The tail of a toy drone rests on this part, which also covers the back of the lower tail motor.

Datum: the plate round the motor, z = 0 on the motor's axis, z pointing down, y to the rear; mm.
- Floor at z = 13.7.
- The 7 mm can ends at z = 5.7, with a 2.5 foam pad on it to be squeezed to 1.7.
- Posts on ±x: radius 4.3 to 6.5, 2.8 wide, 3.8 high.
- Boss at y = 7.3, top at z = 1.7, with a 1.1 pilot hole for a 1.4 screw. A screwdriver must reach it from below.
- Room for two 0.6 leads down the can's −y side.
- Landing: a flat fall from 0.5 m brings about 0.18 J to the tail.
- 100,000 a year.

Landing loads call for a material that gives, so this is one PP injection moulding: a cup over the motor with three curved prongs.

The prongs reach the floor between 13.8 and 16.5 mm from the axis. The cup is 8.5 mm high, so it stays 5.2 mm off the ground and the prongs have room to bend before the motor's end touches. They are 3.8 mm wide at the root and taper for draft. One points forward and two point to the rear sides, at 37° and 143°, which leaves the screw open between them.

The cup's inner top lies at 7.4 mm and squeezes the pad to 1.7 mm. Its cross slot, 3.0 mm wide, fits over the posts, so they take fore-and-aft and twisting loads from the prongs. One screw through a 1.5 mm lug holds it on.

The model, in CadQuery:

```python
"""Tail foot."""

import cadquery as cq

LOWER_FACE_Z = 28
WALL = 1.1
DRAFT, RIB_DRAFT = 1, 0.7
PLAY = 0.2  # between mouldings
MOTOR_D = 7
MOTOR_L = 20
PAD_ROOM = 1.7
HUB_TOP = 14.3
POST_W = 2.8
CAP_R, CAP_H = 5.55, MOTOR_L + PAD_ROOM + WALL - HUB_TOP
LUG_R, LUG_Z, LUG_W, LUG_T = 7.3, 1.7, 3.6, 1.5  # the lug for the screw behind the cup
CAP_RIB_ANGLES = (90, -40, -140)  # they steady cap and can on each other
PRONG_ANGLES, PRONG_W, PRONG_REACH = (-90, 37, 143), 3.8, 15.2
CLEAR_D = 1.6


def block(x0, x1, width, z0, z1, draft):
    """A rib or blade from x0 to x1 at z0, which narrows toward z1 by the draft."""
    return (
        cq.Workplane("XY", origin=((x0 + x1) / 2, 0, z0))
        .rect(x1 - x0, width)
        .extrude(z1 - z0, taper=draft)
    )


def cap_slots():
    """The plate's posts fill the half of these slots next to it, to z = 3.8; the rest are windows."""
    return block(-CAP_R - 1, CAP_R + 1, POST_W + PLAY, -0.5, CAP_H - WALL, 0.5)


def make_tail_cap():
    """Its origin lies in the rim, which stands on the hub plate."""
    cap = cq.Workplane("XY").circle(CAP_R).extrude(CAP_H, taper=DRAFT)
    cap = cap.faces(">Z").edges().fillet(0.4)
    lug = (
        cq.Workplane("XY", origin=(0, LUG_R - 1.5, LUG_Z))
        .slot2D(3 + LUG_W, LUG_W, 90)
        .extrude(LUG_T)
    )
    screw_hole = cq.Workplane("XY", origin=(0, LUG_R, LUG_Z)).circle(CLEAR_D / 2).extrude(LUG_T)
    bore = cq.Workplane("XY").circle(CAP_R - WALL + 0.1).extrude(CAP_H - WALL, taper=DRAFT)
    cap = cap.union(lug).cut(screw_hole).cut(bore)
    rib = block(MOTOR_D / 2 + 0.05, CAP_R - 0.4, 1.2, CAP_H - WALL / 2, 1, RIB_DRAFT)
    for angle in CAP_RIB_ANGLES:
        cap = cap.union(rib.rotate((0, 0, 0), (0, 0, 1), angle))
    return cap.cut(cap_slots())


def prong_lines():
    """Upper and lower bow of a prong of the tail foot, from the cap to the floor."""
    floor = LOWER_FACE_Z - HUB_TOP
    return [(CAP_R - 0.7, 1.8), (13, 5.1), (PRONG_REACH + 1.3, floor)], [(CAP_R - 0.7, 5.9), (10.8, 7.7), (PRONG_REACH - 1.4, floor)]


upper, lower = prong_lines()
prong = (
    cq.Workplane("XZ")
    .moveTo(*upper[0])
    .threePointArc(upper[1], upper[2])
    .lineTo(*lower[2])
    .threePointArc(lower[1], lower[0])
    .close()
    .extrude(PRONG_W, both=True)
)
prong = prong.intersect(
    cq.Workplane("XY").rect(4 * PRONG_REACH, PRONG_W).extrude(PRONG_REACH, taper=0.6)
)

foot = make_tail_cap()
for angle in PRONG_ANGLES:
    foot = foot.union(prong.rotate((0, 0, 0), (0, 0, 1), angle))

result = foot
```
